The tower of a benchtop robot turns on a hollow spindle in two 6005 ball bearings (25 x 47 x 12 mm). This part holds them upright on the chassis, a 6 mm aluminium plate.

Heights count from the chassis's top:

- bearing centres at 27 and 59 mm
- a 5 mm plate with the swing motor sits on top at 65 mm
- the spindle ends at 12 mm; a 38 mm lock nut on it lies just under the lower bearing and is tightened from below before the housing goes on the chassis
- two wiring looms come in from the side, under the spindle's end, through a rubber sleeve 16 mm across, and go up its bore.

If the rising arm catches on something, it pushes with 78 N at 274 mm from the axis. That is 21,400 N mm, or 21,400 / 32 = 670 N on each bearing. The arm's position depends on both bearings lying in line. Stay within 50 mm of the axis. Indoors, 15 to 40 °C; 400 a year.

Two bearings in line and a firm foot call for one turned piece. I take aluminium 6061-T6, 80 mm across and 65 mm high, bored from both ends; for the second end it is held by its turned outside.

Each seat is 0.01 mm under the bearing's 47 mm, for a light press fit. Between them a 41 mm bore leaves two shoulders, 20 mm apart, which face the outer rings. With the inner rings clamped on the spindle, neither bearing can move along. At 670 N a seat carries 670 / (47 x 12) = 1.2 N/mm².

Below the lower seat the bore opens to 48 mm. The lower bearing passes it freely, and a socket reaches the lock nut. A 16 mm side hole, 10 mm up, lets the looms in.

Four M4 threads at each end lie on a 66 mm circle, with 7 mm of metal between thread and 48 mm bore. The tipping moment pulls a foot screw with about 21,400 / 46.7 / 2 = 229 N.

The part in build123d (millimetres):

```python
"""Bearing housing."""

from math import sqrt
from build123d import *

PIVOT_D, PIVOT_H, PIVOT_PCD, PIVOT_BORE, PIVOT_SKIRT, HARNESS_D, HARNESS_Z = 80, 65, 66, 41, 21, 16, 10
BEARING_FIT = 0.01
BIG_BEARING = (25, 32, 47, 12)
PITCH = {2: 0.4, 2.5: 0.45, 3: 0.5, 4: 0.7, 5: 0.8}
Y = Vector(0, 1, 0)
Z = Vector(0, 0, 1)
RISE, SINKS = (Align.CENTER, Align.CENTER, Align.MIN), (Align.CENTER, Align.CENTER, Align.MAX)


def level(points, z):
    return [(x, y, z) for x, y in points]


def square(pitch, x=0, y=0):
    return [(x + i * pitch / 2, y + j * pitch / 2) for i in (-1, 1) for j in (-1, 1)]


def spots(points, out, frame=Location()):
    """A place at each point, its z along out."""
    return [frame * Plane(p, z_dir=out).location for p in points]


def drill(points, out, d, depth):
    with Locations(*spots(points, out)):
        Cylinder(d / 2, depth, align=SINKS, mode=Mode.SUBTRACT)


def tap(points, out, d, depth):
    """Blind threads, with the core hole two pitches deeper."""
    drill(points, out, d, depth)
    drill(points, out, d - PITCH[d], depth + 2 * PITCH[d])


def round_(d, z0, z1, mode=Mode.ADD):
    with Locations((0, 0, z0)):
        Cylinder(d / 2, z1 - z0, align=RISE, mode=mode)


PIVOT_XY = square(PIVOT_PCD / sqrt(2))

_, _, seat, width = BIG_BEARING
with BuildPart() as housing:
    round_(PIVOT_D, 0, PIVOT_H)
    chamfer(housing.edges().filter_by(GeomType.CIRCLE), 0.5)
    round_(PIVOT_BORE, 0, PIVOT_H, Mode.SUBTRACT)
    round_(seat - BEARING_FIT, PIVOT_H - width, PIVOT_H, Mode.SUBTRACT)
    round_(seat - BEARING_FIT, 0, PIVOT_SKIRT + width, Mode.SUBTRACT)
    round_(seat + 1, 0, PIVOT_SKIRT - 1, Mode.SUBTRACT)
    chamfer(housing.edges().filter_by(GeomType.CIRCLE).filter_by(lambda e: abs(2 * e.radius - seat) < 0.1 and round(e.center().Z) in (PIVOT_SKIRT - 1, PIVOT_H)), 0.4)  # lead-ins
    tap(level(PIVOT_XY, 0), -Z, 4, 12)
    tap(level(PIVOT_XY, PIVOT_H), Z, 4, 9)
    drill([(0, PIVOT_D / 2, HARNESS_Z)], Y, HARNESS_D, PIVOT_D / 2)

result = housing.part
```
